- Holds a glass tap's cone in a bottle's outlet socket and keeps drawing it home.
- Datum: the socket's mouth, on its horizontal axis.
- Tap side: a 25 mm groove centred 8 mm outside the mouth, with a 1.5 mm shoulder toward the bottle. Between groove and mouth the tap swells to about 30 mm.
- Bottle side: a rim 40 mm across reaches 7 mm back from the mouth, nearly square behind, on a 34 mm tube.
- Liquid pushes the cone out with 2 N. A 15 N tug must not free it. The cone may sit 0.6 mm deeper than nominal.
- Goes on and off by hand, from above, without tools.
- The bench lies 33.5 mm below the axis; the tap's handle passes 31 mm above it, from 23 mm outside the mouth.
- Splashes of water, ethanol and bleach; steam at 121 °C.
- 2,000 a year.

The clip must grip, hook and pull, and one bent wire does all three. About 250 mm of 1.5 mm wire is formed in one run, stress-relieved and passivated.

- **Arch:** it wraps about 212 degrees round the tap's groove. Its mouth is some 22 mm wide, so it snaps over the 25 mm diameter, and flared ends lead the tube in.
- **Long legs:** one each side lies on the 34 mm tube and hooks behind the rim.
- **Loops:** a lower and an upper loop on each side join arch and leg. They are bent tighter than they sit, so the fitted clip pulls with an estimated 11 N, still above the liquid's 2 N when the cone sits deep.
- **Material:** fitting stresses the wire to an estimated 1,100 MPa. Spring-hard 301 bears that; 316 would take a set. Bleach pits 301 and can crack it under load, so splashes must be rinsed off at once, and always before steaming; a pitted clip is replaced.

The lower loops have an inside radius of 2.25 mm, 1.5 wire diameters; the upper ones are tighter, at 1.25 mm. The holding force is to be tested, also with the clip askew.

The model, in OpenSCAD:

```openscad
// Joint clip.

$fn = 96;

CLIP_SEAT_R = 12.5;
WIRE = 1.5;
ARCH_X = 8;
ARCH_R = CLIP_SEAT_R + WIRE / 2 - 0.2;  // arch and long legs are drawn 0.2 into the glass that they press on
LOOP_R = 3;
PEAK_R = 2;
CLIP_BENDS = [  // one side, from the crown: turn, bend, radius, straight
    [0, 106, ARCH_R, 2],  // arch that snaps into the stopcock's groove
    [180, 26, LOOP_R, 6.5],  // flare that leads the tube in
    [-38, 165, LOOP_R, 33],  // lower loop and middle leg
    [236, 157, PEAK_R, 44],  // upper loop, and the long leg that hooks behind the socket's bead
];
eps = 0.1;  // degrees that each bend runs into its neighbours

// Wire that leaves the origin along +z and bends towards +x.
module bend_wire(bend, radius) {
    translate([radius, 0, 0])
        rotate([90, 0, 180])
            rotate([0, 0, -eps])
                rotate_extrude(angle = bend + 2 * eps)
                    translate([radius, 0])
                        circle(d = WIRE);
}

// The wire from bend i to the free end.
module clip_wire(i = 0) {
    if (i < len(CLIP_BENDS)) {
        turn = CLIP_BENDS[i][0];
        bend = CLIP_BENDS[i][1];
        radius = CLIP_BENDS[i][2];
        straight = CLIP_BENDS[i][3];

        rotate([0, 0, turn]) {
            bend_wire(bend, radius);
            translate([radius, 0, 0])
                rotate([0, bend, 0])
                    translate([-radius, 0, 0]) {
                        cylinder(d = WIRE, h = straight);
                        translate([0, 0, straight])
                            clip_wire(i + 1);
                    }
        }
    }
}

module clip_side() {
    translate([ARCH_X, 0, ARCH_R])
        rotate([0, 90, 90])
            clip_wire();
}

union() {
    clip_side();
    mirror([0, 1, 0])
        clip_side();
}
```
